We need the upper body half of a folding quadcopter, 100,000 a year. Datum: floor, centreline, and a point 82.4 mm behind the nose; x left, y aft, z up.

The lower half meets it at z 40.7 ahead of y -20, 27 amidships and 16.7 aft of y 6.4. Screws come up at (±15, -59, 39) and (±15, 36.8, 17.6).

Both front arms hang from it at (±18.3, -37): knuckle bore 7.45 mm, top face z 40.5, 7.1 high. Their retainers sit at z 33.3, with screws 1 mm inboard, and 9 inboard at ±5.2 in y. Each arm lifts 0.6 N at 80 mm and takes side knocks. The rear arms' retainers, at (±20, 24.2), stand under this shell, with screw heads up to z 20.2.

A sensor pod plugs in from above: neck 15 x 10.5 mm at (0, -30), end at z 42.5, pins 3 mm longer, barbs front and rear, a 2.2 mm slot in its left wall. It must not go in reversed. Its pins enter a socket, 8.4 x 2.4 mm, glued into this shell at (0, -32).

The battery, 23 mm wide, top z 38.4 with a 1.2 mm high rib at x 3.5, leaves through the tail. Its plug, 12 mm wide, stands in a notch ahead of it at y -25 to -21, top z 33.8, and must not lift. A light board 26 mm wide stands at y -75, top edge z 46, behind a light bar that fills the nose out to x ±22.6 and up to z 46.5. Rotors start at x ±30.

The front arms decide the inside of this shell. Each hangs on a collar with a 7.2 mm spigot and a 3.4 mm post, all grown down from the roof. A side knock would bend a lone post, so 1.2 mm webs run from the collar to the front screw boss and on to the wall, and ties join the collar to the retainer's bosses.

Injection moulded ABS with a 1.1 mm wall forms all this in one piece. The stepped seam keeps every opening on the line of draw.

The pod's socket is a well with 0.1 mm of play round the neck. A rib 6.2 mm high enters the neck's slot; a reversed pod lands on it with its 3 mm pins still clear of the floor. Windows in the front and rear walls catch the barbs.

Two forks with funnelled mouths find the light board's upper edge as the body closes. Ribs over the battery guide it, and eleven 1.1 mm slots vent the roof.

The model, in build123d:

```python
"""Top shell."""

import functools
import math
from build123d import *

WALL, THIN, RIB = 1.1, 1.0, 1.1
DRAFT, SHUT_OFF = 1, 3  # degrees: on walls, and where the halves of a mould close on each other
FIT = 0.1  # play between mouldings that are put together
LARGE = dict(d=1.7, length=6, head=3.2, high=1.41, pilot=1.35, clear=2.0, well=3.7, boss=3.7)
SEAM_NOSE, SEAM_WAIST, SEAM_TAIL = 40.7, 27, 16.7
SEAM = [(-100, SEAM_NOSE), (-20, SEAM_NOSE), (-18, SEAM_WAIST), (5.4, SEAM_WAIST), (6.4, SEAM_TAIL), (60, SEAM_TAIL)]  # y, z
NOSE_Y, TAIL_Y, WAIST_X = -82.4, 43, 18.2
HOOD_PLAN = [(13.8, NOSE_Y), (24.8, -70.8), (24.9, -30), (17.6, -21.4), (16.5, -12)]
HOOD_X = (14.1, 19, 25.5)  # ridge, middle and edge of the sloping flank
HOOD_ROWS = [(-84, 47.9, 45.5, 42.6), (-65, 49.3, 46.3, 43), (-46, 49.9, 46.6, 43), (-28, 49.6, 45, 42.8), (-10, 48.9, 42.6, 41.6)]  # y, then z at each HOOD_X
SCOOP_RIM = [(16.2, -50.4, 48.5), (16.4, -69, 48.1), (22.3, -60, 44.9), (23.2, -41, 44.4)]
SCOOP_FLOOR = [(17.9, -56, 45.6), (17.9, -58, 45.6), (20.6, -55, 44.2), (20.8, -51.4, 44.1)]
BACK_PLAN = [(WAIST_X, -24), (WAIST_X, 13), (16.3, 29), (13.1, TAIL_Y)]
BACK_ROWS = [(-26, 49.3, 15), (-6, 49, 14.5), (14, 47.4, 13.4), (30, 45, 12.4), (46, 42, 11.4)]  # y, top, half width of the top
BACK_BEVEL = 50
BACK_SIDE = [(-25.6, SEAM_NOSE - 0.2), (-25.6, 10), (44, 10), (40.2, 39.6), (35, 44.6), (34.2, 53), (-17.5, 53)]  # y, z
SPINE_PLAN, SPINE_LEVEL, SPINE_RISE = [(14.3, -30), (14.3, -17), (6.5, 4), (3, 38)], 48.5, 2.3
VENTS, VENT_PITCH, VENT_W, VENT_Y = 11, 2.2, 1.1, (-20.7, -18.5)
BLOCK_PLAN = [(15, 10.2), (25.9, 20.4), (26, 35), (15.5, TAIL_Y)]
BLOCK_TOP = [(12, 27.4), (25, 23.9), (27, 22)]  # x, z
SHELL_SCREWS = [(15, -59, 39), (15, 36.8, 17.6)]  # x, y and the level at which the bosses meet
LIGHT_WINDOW = [(13.7, 38.5), (21.7, 38.9), (22.4, 39.5), (22.6, SEAM_NOSE), (22.4, 41.9), (21.6, 42.6), (13.7, 46.5)]  # x, z
LIGHT_RIB_X, LIGHT_BOARD_Y, LIGHT_BOARD_Z, LIGHT_BOARD = 11.5, -75, 41.5, (26, 9, 0.8)
LIGHT_PLAY, LIGHT_PRONG = 0.25, 1.8  # the light board's play at its ends and its top, and the rib beside its slot
LIGHT_FORK_H, LIGHT_FUNNEL_H, LIGHT_FUNNEL = 2.5, 1.2, 35  # the top shell's forks over that board: their depth, and the depth and angle of their mouths
ROOT_TOP = 7.1
SPIGOT_D = 7.2
SPIGOT_BORE = 5.4
SPIGOT_H = 2
COLLAR_D = 9.6
POST_AT = (-1, 0)
POST_D = 3.4
EYE_EDGE = 0.2  # where the half-round recess in the collar begins, outboard of the hinge's axis
FRONT = dict(hinge=(18.3, -37, 33.4), heading=-22.7, length=79.9, offset=4.5, step=18.2, fold=111, hand=1, leg=True)
END_PLAY = 0.1  # the post is so much longer than the knuckle, which the retainer's finger holds against the shell's collar
RETAINER_EARS = [(-9, 5.2), (-9, -5.2)]
POD_AT = (0, -31, 61.8)
NECK, NECK_Y, NECK_R, NECK_END = (15, 10.5), 1, 2.5, -19.3  # it stands 7 deep in its seat
NECK_KEY_W, NECK_KEY_H = 1.2, 6.2  # a rib in the seat stops a reversed pod before its pins touch
NECK_TAB = 5
NECK_BARB_H = 1.6
POD_PINS = 4
POD_PIN_PITCH = 2
POD_PIN_Y = -1
PACK_Y = (-21, 43.6)
PACK_Z = (22, 38.4)
PACK_SEAM = 29.3
BAY_HALF = 11.7
PACK_KEY_X = 3.5
PACK_KEY_H = 1.2
PLUG_W = 10
PLUG_H = 4.5


def both(half):
    """A whole outline from its +x half."""
    return [*half, *((-u, v) for u, v in reversed(half) if u)]


def sides(points):
    """The points and their mirror images."""
    return [(s * p[0], *p[1:]) for p in points for s in (1, -1)]


def turned(points, angle, to=(0, 0)):
    c, s = math.cos(math.radians(angle)), math.sin(math.radians(angle))
    return [(to[0] + u * c - v * s, to[1] + u * s + v * c) for u, v in points]


def span(u0, u1, v0, v1):
    return [(u0, v0), (u1, v0), (u1, v1), (u0, v1)]


def around(at, size):
    return span(at[0] - size[0] / 2, at[0] + size[0] / 2, at[1] - size[1] / 2, at[1] + size[1] / 2)


def row(count, pitch):
    return [(k - (count - 1) / 2) * pitch for k in range(count)]


def inset(points, by):
    """The outline moved inward, with mitred corners."""
    points = [Vector(*p) for p in points]
    way = math.copysign(1, sum(a.cross(b).Z for a, b in zip(points, points[1:] + points[:1])))
    normals = [Vector(0, 0, way).cross(b - a).normalized() for a, b in zip(points, points[1:] + points[:1])]
    return [tuple(p + (m + n) * (by / (1 + m.dot(n))))[:2] for p, m, n in zip(points, normals[-1:] + normals, normals)]


def outline(points, level=0, r=0):
    wire = Wire.make_polygon([(u, v, level) for u, v in points])
    return Face(wire).fillet_2d(r, wire.vertices()).outer_wire() if r else wire


def tapered(points, start, end, draft=DRAFT, r=0, on=Plane.XY):
    """The outline at level start, drawn to level end; it shrinks on the way by the draft."""
    lean = abs(end - start) * math.tan(math.radians(draft))
    return Solid.make_loft([on * outline(points, start, r), on * outline(inset(points, lean), end, r)], ruled=True)


def peg(at, start, end, d, draft=DRAFT, on=Plane.XY):
    """A round boss or core pin, d across at level start; it shrinks on the way to level end by the draft."""
    length = abs(end - start)
    base = Plane(on.from_local_coords((*at[:2], start)), on.x_dir, on.z_dir * math.copysign(1, end - start))
    return Solid.make_cone(d / 2, d / 2 - length * math.tan(math.radians(draft)), length, base) if draft else Solid.make_cylinder(d / 2, length, base)


def along_x(profile, x0=-120, x1=120):
    return Solid.extrude(Face(Plane.YZ * outline(profile, x0)), (x1 - x0, 0, 0))


def along_y(profile, y0=-120, y1=120):
    return Solid.extrude(Face(Plane.XZ * outline(profile, -y0)), (0, y1 - y0, 0))


def pair(solid):
    return [solid, solid.mirror(Plane.YZ)]


def cut(*tools):
    add(list(tools), mode=Mode.SUBTRACT)


def keep(tool):
    add(tool, mode=Mode.INTERSECT)


def pilot(at, face, way, screw, seat=THIN, on=Plane.XY):
    """The cored hole for a tapping screw that enters at level face, through a seat of that thickness."""
    return peg(at, face - way * 0.01, face + way * (screw["length"] - seat + 0.6), screw["pilot"], 0.5, on)


def ears(arm):
    return sides([(arm["hinge"][0] + u, arm["hinge"][1] + v) for u, v in RETAINER_EARS])


def scoop(depth):
    """The dent in the hood's flank, from its floor to above its rim."""
    rim = [Vector(*a) + (Vector(*a) - Vector(*b)) * 0.3 for a, b in zip(SCOOP_RIM, SCOOP_FLOOR)]
    floor, top = [Vector(*p) for p in SCOOP_FLOOR], [Vector(p.X, p.Y, 56) for p in rim]
    facets = [floor[:3], [floor[0], floor[2], floor[3]], top]
    for k in range(4):
        facets += [[floor[k - 1], floor[k], rim[k]], [floor[k - 1], rim[k], rim[k - 1]], [rim[k - 1], rim[k], top[k], top[k - 1]]]
    return Solid(Shell([Face(Wire.make_polygon(f)) for f in facets])).fix().translate((0, 0, -depth))


def hood_section(y, levels, drop):
    ridge, middle, edge = ([Vector(s * x, y, z - drop) for s in (1, -1)] for x, z in zip(HOOD_X, levels))
    low = [Vector(p.X, y, SEAM_WAIST) for p in edge]
    return Wire([Edge.make_line(low[1], low[0]), Edge.make_line(low[0], edge[0]), Edge.make_spline([edge[0], middle[0], ridge[0]]),
                 Edge.make_line(*ridge), Edge.make_spline([ridge[1], middle[1], edge[1]]), Edge.make_line(edge[1], low[1])])


def back_section(y, top, half, wall):
    foot = (half + 9, top - 9 * math.tan(math.radians(BACK_BEVEL)))
    return Plane.XZ * outline(inset(both([(foot[0], 0), foot, (half, top)]), wall), -y)


@functools.cache
def upper_body(wall=0.0):
    """Hood, back, spine and hinge blocks as one solid; with a wall, the room inside."""
    with BuildPart() as hood:
        add(tapered(inset(both(HOOD_PLAN), wall - 0.3), SEAM_NOSE - 9, 53, 2, 1.6 - wall))
        keep(Solid.make_loft([hood_section(y, levels, 1.2 * wall) for y, *levels in HOOD_ROWS]))
        cut(*pair(scoop(1.2 * wall)))
    with BuildPart() as spine:
        with BuildSketch(Plane.YZ):
            with BuildLine():
                crest = Spline([(y, top + SPINE_RISE - wall) for y, top, _ in BACK_ROWS])
                Polyline(crest @ 1, (BACK_ROWS[-1][0], 41), (BACK_ROWS[0][0], 46), crest @ 0)
            make_face()
        extrude(amount=WAIST_X, both=True)
        keep(tapered(inset(both(SPINE_PLAN), wall - (SPINE_LEVEL - 43 + wall * 2) * math.tan(math.radians(18))), 43 - wall * 2, 52.5 - wall, 18))
    with BuildPart() as back:
        add(Solid.make_loft([back_section(*r, wall) for r in BACK_ROWS]))
        add(spine.part)
        keep(tapered(inset(both(BACK_PLAN), wall - 0.05), SEAM_TAIL - 3, 54))
        keep(along_x(inset(BACK_SIDE, wall)))
    with BuildPart() as body:
        add(tapered(inset(both(BLOCK_PLAN), wall - 0.1), SEAM_TAIL - 3, 29, 2, 1.6 - wall))
        keep(along_y(inset(both([(BLOCK_TOP[-1][0], 0), *BLOCK_TOP[::-1]]), wall)))
        add([back.part, hood.part])
    return body.part


def under_seam():
    return along_x([*SEAM, (SEAM[-1][0], -30), (SEAM[0][0], -30)])


def light_window(play=0.0):
    return tapered(inset(both(LIGHT_WINDOW), -play), -NOSE_Y - 14, -NOSE_Y + 1, DRAFT, on=Plane.XZ)


def wire_eye(start, end, draft):
    """The half-round recess outboard of the post. It ends blind under the roof and cores out the collar; no wire enters it."""
    return peg((0, 0), start, end, SPIGOT_BORE, draft) & tapered(span(EYE_EDGE, SPIGOT_D, -SPIGOT_D, SPIGOT_D), start, end, draft)


def spigot(arm, face, way, back, cored):
    """The collar on which a knuckle bears, the spigot on which it turns, and the post through it on which the retainer is screwed; left and right."""
    tip = face + way * (ROOT_TOP + END_PLAY)
    with BuildPart() as post:
        add(peg((0, 0), face, back, COLLAR_D, -DRAFT))
        add(peg((0, 0), face, face + way * SPIGOT_H, SPIGOT_D, 0))
        chamfer(post.edges().filter_by(GeomType.CIRCLE).sort_by(Axis.Z)[-1 if way > 0 else 0], 0.3)
        cut(wire_eye(face + way * SPIGOT_H, back, DRAFT))
        add(peg(POST_AT, tip, back, POST_D, -0.5))
        chamfer(post.faces().sort_by(Axis.Z)[-1 if way > 0 else 0].edges(), 0.3)
        cut(peg(POST_AT, tip + way * 0.01, cored, LARGE["pilot"], 0.5))  # the pilot hole runs on, and cores out the collar
    return pair(post.part.translate((*arm["hinge"][:2], 0)))


def hinge_posts(arm, face, back):
    """The two bosses of each retainer, from their face back to the shell, with the webs that brace them."""
    x, y = arm["hinge"][:2]
    ear_x, ear_y = x + RETAINER_EARS[0][0], RETAINER_EARS[0][1]
    webs = [span(ear_x - 0.6, ear_x + 0.6, y - ear_y, y + ear_y), *(span(ear_x - 2.6, ear_x + 4.2, y + v - 0.6, y + v + 0.6) for v in (ear_y, -ear_y))]
    return [*(peg(p, face, back, LARGE["boss"], -0.5) for p in ears(arm)), *(web for plan in webs for web in pair(tapered(plan, face, back, -0.5)))]


def neck_plan():
    return around((POD_AT[0], POD_AT[1] + NECK_Y), NECK)


def neck_ends():
    """The front and rear faces of the pod's neck: y in the pod, and the way that each faces."""
    return [(NECK_Y + way * NECK[1] / 2, way) for way in (-1, 1)]


def pod_pins_plan(play=0.0):
    return inset(around((0, POD_PIN_Y), (POD_PINS * POD_PIN_PITCH + 0.4, 2.4)), -play)


def upper_openings():
    """What the cavity forms in the top shell: the grille and the pod's socket."""
    floor = POD_AT[2] + NECK_END
    key = tapered(around((NECK[0] / 2, POD_AT[1] + NECK_Y), (2 * WALL, NECK_KEY_W)), floor, floor + NECK_KEY_H, 0.5)
    return [*(tapered(span(x - VENT_W / 2, x + VENT_W / 2, *VENT_Y), 47.5, 54, -DRAFT) for x in row(VENTS, VENT_PITCH)),
            tapered(inset(neck_plan(), -FIT), floor, 53, -DRAFT, NECK_R + FIT).cut(key).fuse(tapered(turned(pod_pins_plan(), 0, POD_AT), floor + 1, floor - WALL - 0.01, 0))]


def battery_opening():
    keyway = tapered(span(PACK_KEY_X - RIB, PACK_KEY_X + RIB, 38, 50), PACK_Z[1] + PACK_KEY_H + 0.3, PACK_Z[1] - 1, -SHUT_OFF)
    return tapered(span(-BAY_HALF, BAY_HALF, 39, 60), PACK_Z[1] + 0.2, SEAM_TAIL - 1, -SHUT_OFF).fuse(keyway)


floor = POD_AT[2] + NECK_END
knuckle_top = FRONT["hinge"][2] + ROOT_TOP
board_y = (LIGHT_BOARD_Y - LIGHT_BOARD[2] - FIT, LIGHT_BOARD_Y + FIT)
board_top = LIGHT_BOARD_Z + LIGHT_BOARD[1] / 2 + LIGHT_PLAY
fork_tip = board_top - LIGHT_FORK_H
with BuildPart() as inside:  # bosses and ribs
    add([peg(p, p[2], 54, LARGE["boss"], -0.5) for p in sides(SHELL_SCREWS[:1])])
    add([peg(p, p[2], 30, LARGE["boss"], -0.5) for p in sides(SHELL_SCREWS[1:])])
    for x, y, z in SHELL_SCREWS[:1]:  # webs that take a push on an arm from its collar to the front boss, and from there to the wall
        webs = span(x - 0.6, x + 0.6, y - 8, FRONT["hinge"][1] - 2.5), span(x - 7, HOOD_X[-1], y - 0.6, y + 0.6)
        add([web for plan in webs for web in pair(tapered(plan, knuckle_top + 0.3, 54, -0.5))])
    add(hinge_posts(FRONT, FRONT["hinge"][2] - END_PLAY, 54))
    for u, v in RETAINER_EARS:  # ties from the bosses to the collar, over the knuckle
        add(pair(tapered(turned(span(COLLAR_D / 2 - 1, math.hypot(u, v), -0.6, 0.6), math.degrees(math.atan2(v, u)), FRONT["hinge"]), knuckle_top + 0.3, 54, -0.5)))
    add(spigot(FRONT, knuckle_top, -1, 50, 46))
    add(tapered(inset(neck_plan(), -WALL - FIT), floor - WALL, 54, -DRAFT, NECK_R + WALL + FIT))
    cut(*(tapered(around((0, POD_AT[1] + y + way * 0.9), (NECK_TAB + 1, 2)), floor - WALL - 1, floor + NECK_BARB_H, 0.5) for y, way in neck_ends()))  # catches for the pod's barbs
    add(pair(tapered(span(7.4, 7.4 + RIB, -14, 30), PACK_Z[1] + 0.2, 54, -0.5)))  # guides over the battery
    add(pair(tapered(span(PLUG_W / 2 - RIB, PLUG_W / 2, PACK_Y[0] - 3.6, PACK_Y[0] - 1), PACK_SEAM + PLUG_H + FIT, 54, -0.5)))  # keep the battery plug in its notch
    add(pair(tapered(span(LIGHT_RIB_X - RIB / 2, LIGHT_RIB_X + RIB / 2, board_y[0] - LIGHT_PRONG, board_y[1] + LIGHT_PRONG), fork_tip, 54, -0.5)))
    cut(tapered(span(-20, 20, *board_y), board_top, SEAM_NOSE, -DRAFT), tapered(span(-20, 20, *board_y), fork_tip + LIGHT_FUNNEL_H, fork_tip, -LIGHT_FUNNEL))
    keep(upper_body(WALL / 2))
with BuildPart() as shell:
    add(upper_body())
    cut(upper_body(WALL))
    cut(under_seam())
    cut(light_window(FIT))
    add(inside.part)
    cut(*upper_openings())
    cut(battery_opening())
    cut(*(pilot(p, p[2], 1, LARGE, WALL) for p in sides(SHELL_SCREWS)))
    cut(*(peg(p, FRONT["hinge"][2] - END_PLAY - 0.01, 47, LARGE["pilot"], 0.5) for p in ears(FRONT)))

result = shell.part
```
